A terminal block's PA6 housing is open on one side, and this part closes it for good. Datum: rail middle x = 0, underside of the feet z = 0, block's middle plane y = 0.

- Rooms to close: x ±26.7 from z = 14.8 to 21.5, with pits down to z = 13.8 from x = ±23.8 outward; x ±25.5 up to z = 27.3; x ±19.2 up to z = 33; x −18.2 to 11.7 up to z = 39.8; then, about x = −3.25, ±11.2 up to z = 48.5, ±10 up to z = 54.3 and ±3.7 up to z = 60.3.
- Steel clamps slide inside, up to 2.2 mm from the middle plane. The open side faces −y, and the outside ends flush at y = −2.9 mm.
- The housing's recess, and bosses on its 1 mm ribs, will follow this part's outline and fixings.
- Screw axes: x = ±22.8 (bar underside z = 19.8), −10.55 and 4.05 (z = 46.8). Between 2.7 and 3.9 mm outward of each, below the bar, guide a 2.4 mm wide wire centrally on this side.
- 750 V to the neighbouring block: no open seam.
- 1,000,000 a year, self-extinguishing, fitted by machine.

Between sliding clamps and flush outer face there is 0.7 mm. A 0.6 mm plate uses it and leaves 0.1 mm of play. PA6 V0 is self-extinguishing and welds to a housing of the same plastic; a straight-pull mould suffices, as nothing is undercut.

A clipped seam would be a path for creepage, so the plate is welded by ultrasound. A ridge 0.25 mm high runs round the whole rim and melts into a seal. Twenty-four pegs tie the plate to the ribs. Their 1.3 mm stems, chamfered at the tips, pilot it into place; then the 1.6 mm roots melt in sockets 0.2 mm smaller.

Four small wedges stand beside the wire passages. They come in from 1.4 to 1.25 mm off the middle plane, so the wire meets the clamp's opening and not its edge. The outside carries a label panel of 25.4 × 13 mm, sunk 0.1 mm.

The model, in CadQuery:

```python
"""Cover."""

import math

import cadquery as cq

THICK = 5.8
BASE_END, TIER_END, STEP = 32, 33 / 2, 18.75
TIER_X = BASE_END - STEP - TIER_END
SKIN = 0.6  # back wall and cover
DRAFT = 0.5
ROOM = THICK - 2 * SKIN
LOWER_Z, UPPER_Z = 19.8, 46.8
INSET = 9.2
LOWER_REACH, UPPER_REACH = BASE_END - INSET, TIER_END - INSET
LEVELS = [(0, LOWER_REACH, LOWER_Z), (TIER_X, UPPER_REACH, UPPER_Z)]
CAGE_L = 5
CAGE_W = 4.4
STRIP, BEND_R = 0.8, 0.4
GUARD_X, BORE_W = CAGE_L / 2 + BEND_R + STRIP, CAGE_W - 2 * STRIP
OPENING = 3
PLAY = 0.1
THROAT_ROOF = -0.1
CHEEK_GAP = 2.5
PEG_D, PEG_ROOT, STEM_D, PEG_L, PEG_LEAD = 1.6, 0.5, 1.3, 2.2, 0.3
RIDGE_W, RIDGE_H, RIDGE_INSET = 0.3, 0.25, 0.3
FRONT = cq.Plane.named("XZ", origin=(0, -THICK / 2, 0))
LEDGE = cq.Plane.named("XZ", origin=(0, -THICK / 2 + SKIN, 0))


def moved(points, dx=0, dz=0, side=1):
    return [(dx + side * x, dz + z, *r) for x, z, *r in points][::side]


def both(half, middle=0):
    return moved(half, middle) + moved(half, middle, side=-1)


def outline(corners):
    """Draws a closed outline on the ledge from corners (x, z, radius)."""
    arcs = []
    for before, corner, after in zip(corners[-1:] + corners[:-1], corners, corners[1:] + corners[:1]):
        point = cq.Vector(*corner[:2])
        back = (cq.Vector(*before[:2]) - point).normalized()
        ahead = (cq.Vector(*after[:2]) - point).normalized()
        reach = corner[2] / math.tan(back.getAngle(ahead) / 2)
        arcs.append((point + back * reach, point + ahead * reach))
    sketch = cq.Workplane(LEDGE).moveTo(arcs[-1][1].x, arcs[-1][1].y)
    for start, end in arcs:
        sketch = sketch.lineTo(start.x, start.y).tangentArcPoint((end.x, end.y), relative=False)
    return sketch.close()


COVER_BASE = [(21.5, 14, 0.6), (21.5, 11.6, 1.1), (28.4, 11.6, 1.2), (28.4, 23.6, 0.6), (27.1, 24, 0.3), (25.3, 29.2, 1),
              (25.3, 33, 0.6), (21, 33.5, 5)]
COVER_TIER = [(15.6, 33.5, 0.7), (15.6, 40.8, 1.2), (12.5, 40.9, 0.7), (12.5, 52.8, 0.6), (11.4, 53.2, 0.3), (11.2, 55.5, 0.5),
              (4.2, 55.5, 0.6), (4.2, 60.8, 1.2)]
COVER = [*COVER_BASE, *both(COVER_TIER, TIER_X), *moved(COVER_BASE, side=-1)]
PANEL_Z, PANEL_L, PANEL_H, PANEL_R, PANEL_DEPTH = 26.5, 25.4, 13, 0.8, 0.1
SHAFT_RIB, CROSS_RIB = 4.15, 12.5
PEGS = [*both([(2.9, 59.6), (11.4, 52.1), (14.3, 39.7), (16, 32.3)], TIER_X),
        *both([(SHAFT_RIB, 39.7), (SHAFT_RIB, 23.7), (SHAFT_RIB, 15.6)], TIER_X),
        *both([(27.4, 22.9), (27.4, 12.8), (22.6, 12.8)]),
        (19.4, 32.3), (CROSS_RIB, 23.7), (CROSS_RIB, 15.6), (-16.8, 15.6)]
GUIDE = CAGE_L / 2 + 2 * PLAY
THROAT = GUARD_X + 2 * PLAY
CLAMPS = [(middle + side * reach, z, side) for middle, reach, z in LEVELS for side in (1, -1)]


def make_cheeks(way, end):
    """Wedges beside the wire passages, on the housing's back wall (way 1) or on this cover (way -1)."""
    wedge = [(GUIDE, CHEEK_GAP / 2), (end, BORE_W / 2), (end, ROOM / 2), (GUIDE, ROOM / 2)]
    cheeks = cq.Workplane("XY")
    for x, z, side in CLAMPS:
        cheeks = cheeks.union(
            cq.Workplane("XY", origin=(0, 0, z - OPENING))
            .polyline([(x + side * out, way * y) for out, y in wedge])
            .close()
            .extrude(OPENING + THROAT_ROOF)
        )
    return cheeks


panel = (
    cq.Workplane(FRONT)
    .pushPoints([(TIER_X, PANEL_Z)])
    .rect(PANEL_L, PANEL_H)
    .extrude(-PANEL_DEPTH)
    .edges("|Y")
    .fillet(PANEL_R)
)
cover = outline(COVER).extrude(SKIN, taper=DRAFT).cut(panel)

# The ridge round the rim, the pegs and the cheeks
rim = outline(COVER).offset2D(-RIDGE_INSET).val()
ridge = (
    cq.Workplane(cq.Plane(origin=rim.startPoint(), xDir=(0, 1, 0), normal=rim.tangentAt(0)))
    .polyline([(0, -RIDGE_W / 2), (RIDGE_H, 0), (0, RIDGE_W / 2)])
    .close()
    .sweep(rim)
)
cover = cover.union(ridge)
for diameter, length in ((PEG_D, PEG_ROOT), (STEM_D, PEG_L)):
    cover = cover.union(cq.Workplane(LEDGE).pushPoints(PEGS).circle(diameter / 2).extrude(-length))
cover = cover.faces(">Y").edges().chamfer(PEG_LEAD)
cover = cover.union(make_cheeks(-1, THROAT - PLAY))

result = cover
```
